This piece bolts a small gripper to its machine and lets the gripper's aluminium head slide 5 mm. Heights are from its lower face, on the head's axis.

- Machine face: 7.15 mm from the axis. Two M3 screws, 15 mm apart at height 9.5, pass steel sleeves 4.3 mm across and 11.3 long, with a foot 5.7 × 1 at the machine. ISO 4032 nuts sit on their far ends and must not turn.
- Shank: 7.96 mm, through the lower face, where a retaining ring bears.
- Neck: 10 mm square, corners on a 12 mm circle. Its end moves from height 17 to a stop at 12. It may turn 1.5° each way.
- Spring: 9.5 mm outside, standing at height 2, 6 N at most.
- The head's plate comes down to height 23.2.

Side load is 20 N at height 48. Range 5 to 60 °C, no PTFE. Room: 30 × 16 mm. We need 5,000 a year.

The head must slide without PTFE or added bushes, so the body is acetal, which runs well on aluminium. 5,000 a year pay for an injection mould.

Moulding alone won't hold the fits. The guide is moulded 9.6 mm across and cut to 10.12; the shank's bearing is moulded at 7.7 and cut to 8.0, in the same set-up. The 0.12 mm of play lets the neck turn about 1°. The guide's corners lie on a 12.7 mm circle, clear of the neck's. Its floor at height 12 is the stop.

At 22 mm high, the collar keeps 5 mm of neck engaged and stays 1.2 mm below the plate. The side load puts about 20 × 47 / 18.5 = 51 N on the neck's guide, under 2 MPa on its flat.

The spring has a 9.7 mm well on a 2 mm floor. Wings carry the screws, and hexagonal pockets, 5.7 across and 3 deep, hold the nuts. Between well and sleeve seat the wall is only 0.46 mm.

The model, in FreeCAD:

```python
"""Flange. Bolts to the machine and guides the housing by its neck and its shank. Guide, bearing and sleeve seats are cored small."""

import math
import FreeCAD as App
import Part
from FreeCAD import Vector

COMPENSATION = 5
DRAFT = 0.5  # on moulded walls
LEAN = math.tan(math.radians(DRAFT))
FLARE = 0.1  # at a parting line, so that a drafted wall has its size half way up
FLANGE_Z = 2  # the flange's lower face; this and NECK_Z are heights above the shank's end with the head right out
NECK_Z = 19  # 5 of the neck stay in the flange when the head is right out
FLANGE_L, FLANGE_T, FLANGE_H = 24, 14.3, 22
COLLAR_D, COLLAR_AF, COLLAR_CORNER_R = 15, 14, 1
WING_H, WING_TIP_H = 12, 6
FLANGE_R, FLANGE_FACE_R = 0.5, 0.4
HOLE_PITCH, HOLE_H = 15, 9.5
NUT_AF, NUT_DEPTH, NUT_CORNER_R = 5.7, 3, 0.2  # pocket for an ISO 4032 M3 nut
WELL_D, FLANGE_FLOOR = 9.7, 2  # room of the compensator spring
NECK_PLAY = 0.12  # across the guide's milled flats; still free when anodised, sleeved and at 5 C; the head turns 1 deg each way
GUIDE_D, GUIDE_CORNER_R = 12.7, 1.6  # the cutter's corners stand clear of the neck's
CORED_AF, CORED_BEARING_D, CORED_D = 9.6, 7.7, 3.7  # guide, shank bearing and sleeve seat as moulded
SEAT_MOUTH_D, NUT_MOUTH_R = 4.6, 0.15
SEAT_D = 4.25
SLEEVE_L = FLANGE_T - NUT_DEPTH
FOOT_D, FOOT_H, FOOT_PLAY = 5.7, 1, 0.2  # bears on the machine, sunk flush in the flange
NECK_D, NECK_AF = 12, 10
SHANK_D = 8
LEAD = 0.3  # lead-in chamfers
STOP_H = NECK_Z - COMPENSATION - FLANGE_Z
X, Y, Z = Vector(1, 0, 0), Vector(0, 1, 0), Vector(0, 0, 1)
TOL = 1e-3


def arc(centre, start, end):
    """The shorter arc between two points."""
    middle = centre + (start + end - centre * 2).normalize() * (start - centre).Length
    return Part.Arc(start, middle, end).toShape()


def flatted(diameter, width, length=None, corner=0):
    """A circle cut to two flats, or to four if a length is given."""
    r = diameter / 2
    flats = [(90, width), (270, width)]
    if length:
        flats = [(0, length), (90, width), (180, length), (270, width)]
    sides = []
    for angle, across in flats:
        turn = App.Rotation(Z, angle)
        out = across / 2 - corner
        along = math.sqrt((r - corner) ** 2 - out ** 2)
        centres = [turn.multVec(Vector(out, side * along, 0)) for side in (-1, 1)]
        flat = [c + turn.multVec(X) * corner for c in centres]
        rim = [c * (r / (r - corner)) for c in centres]
        sides.append((centres, flat, rim))
    edges = []
    for (centres, flat, rim), (next_centres, next_flat, next_rim) in zip(sides, sides[1:] + sides[:1]):
        edges.append(Part.LineSegment(flat[0], flat[1]).toShape())
        if corner:
            edges.append(arc(centres[1], flat[1], rim[1]))
        edges.append(arc(Vector(0, 0, 0), rim[1], next_rim[0]))
        if corner:
            edges.append(arc(next_centres[0], next_rim[0], next_flat[0]))
    return Part.Wire(edges)


def at_height(z, outline):
    return outline.translated(Vector(0, 0, z))


def neck_guide():
    """The outline in which the neck slides."""
    across = NECK_AF + NECK_PLAY
    return flatted(GUIDE_D, across, across, GUIDE_CORNER_R)


def collar_outline(z):
    """The collar's outline at a height, drafted both ways from the mounting holes."""
    inset = LEAN * abs(z - HOLE_H)
    return at_height(z, flatted(COLLAR_D + FLARE - 2 * inset, COLLAR_AF + FLARE - 2 * inset,
                                corner=COLLAR_CORNER_R - inset))


def inner_edges(face):
    """The edges of a face's openings."""
    return [e for w in face.Wires if not w.isSame(face.OuterWire) for e in w.Edges]


machined = True

well_r, bearing_r = WELL_D / 2, CORED_BEARING_D / 2
funnel = SHANK_D / 2 + LEAD - bearing_r
holes = [(side * HOLE_PITCH / 2, HOLE_H) for side in (-1, 1)]

# collar, drafted both ways from the mounting holes
collar = Part.makeLoft([collar_outline(z) for z in (0, HOLE_H, FLANGE_H)], True, True)
collar = collar.makeFillet(FLANGE_R, [e for e in collar.Edges
                                      if abs(e.CenterOfMass.z) < TOL or abs(e.CenterOfMass.z - FLANGE_H) < TOL])

# wings
front = -FLANGE_T / 2
upper_left, upper_right, lower_right, lower_left = [
    Vector(x * FLANGE_L / 2, front, HOLE_H + side * WING_TIP_H / 2) for x, side in ((-1, 1), (1, 1), (1, -1), (-1, -1))]
outline = Part.Wire([
    Part.Arc(upper_left, Vector(0, front, HOLE_H + WING_H / 2), upper_right).toShape(),
    Part.LineSegment(upper_right, lower_right).toShape(),
    Part.Arc(lower_right, Vector(0, front, HOLE_H - WING_H / 2), lower_left).toShape(),
    Part.LineSegment(lower_left, upper_left).toShape(),
])
wings = Part.Face(outline).extrude(Y * FLANGE_T)
wings = wings.makeFillet(FLANGE_R, [e for e in wings.Edges if abs(e.CenterOfMass.y) < TOL])
wings = wings.makeFillet(FLANGE_FACE_R, [e for e in wings.Edges if abs(abs(e.CenterOfMass.y) - FLANGE_T / 2) < TOL])

# round the edges where the wings meet the collar
flange = collar.fuse(wings).removeSplitter()
joint = []
for e in flange.Edges:
    middle = Part.Vertex(e.valueAt((e.FirstParameter + e.LastParameter) / 2))
    if collar.distToShape(middle)[0] < TOL and wings.distToShape(middle)[0] < TOL:
        joint.append(e)
flange = flange.makeFillet(FLANGE_R, joint)

# square guide, whose floor ends the compensator's travel
spread = 2 * LEAN * FLANGE_H
cored_guide = Part.makeLoft([
    at_height(STOP_H, flatted(NECK_D, CORED_AF, CORED_AF)),
    at_height(STOP_H + FLANGE_H, flatted(NECK_D + spread, CORED_AF + spread, CORED_AF + spread)),
], True, True)
flange = flange.cut(cored_guide)

# spring well and shank bearing
well_h = FLANGE_H - FLANGE_FLOOR
flange = flange.cut(Part.makeCone(well_r, well_r + LEAN * well_h, well_h, Vector(0, 0, FLANGE_FLOOR)))
flange = flange.cut(Part.makeCylinder(bearing_r, FLANGE_FLOOR))
flange = flange.cut(Part.makeCone(bearing_r, bearing_r + funnel, funnel, Vector(0, 0, FLANGE_FLOOR - funnel)))
flange = flange.removeSplitter()

# nut pockets, sleeve seats and recesses for the sleeves' feet
nut_r = NUT_AF / 2 / math.cos(math.radians(30))
for x, z in holes:
    corners = [Vector(x + nut_r * math.cos(math.radians(a)), front, z + nut_r * math.sin(math.radians(a)))
               for a in range(30, 390, 60)]
    pocket = Part.Face(Part.makePolygon(corners + corners[:1])).extrude(Y * NUT_DEPTH)
    pocket = pocket.makeFillet(NUT_CORNER_R, [e for e in pocket.Edges
                                              if abs(e.CenterOfMass.y - front - NUT_DEPTH / 2) < TOL])
    flange = flange.cut(pocket)
front_face = min(flange.Faces, key=lambda f: f.CenterOfMass.y)
flange = flange.makeFillet(NUT_MOUTH_R, inner_edges(front_face))
for x, z in holes:
    seat = Vector(x, front + NUT_DEPTH, z)
    foot = Vector(x, FLANGE_T / 2 - FOOT_H, z)
    flange = flange.cut(Part.makeCone(CORED_D / 2, CORED_D / 2 - LEAN * SLEEVE_L, SLEEVE_L, seat, Y))
    flange = flange.cut(Part.makeCone(SEAT_MOUTH_D / 2, 0, SEAT_MOUTH_D / 2, seat, Y))
    flange = flange.cut(Part.makeCylinder((FOOT_D + FOOT_PLAY) / 2, FOOT_H, foot, Y))
    if machined:
        flange = flange.cut(Part.makeCylinder(SEAT_D / 2, FLANGE_T, Vector(x, front, z), Y))
        flange = flange.cut(Part.makeCone(SEAT_D / 2 + LEAD, 0, SEAT_D / 2 + LEAD, foot, -Y))

# guide and bearing are cut to size in one set-up
if machined:
    guide = Part.Face(at_height(STOP_H, neck_guide())).extrude(Z * FLANGE_H)
    flange = flange.cut(guide).removeSplitter()
    top_face = max(flange.Faces, key=lambda f: f.CenterOfMass.z)
    flange = flange.makeChamfer(LEAD, inner_edges(top_face))
    flange = flange.cut(Part.makeCylinder(SHANK_D / 2, FLANGE_H))

result = flange.removeSplitter()
Part.show(result)
```
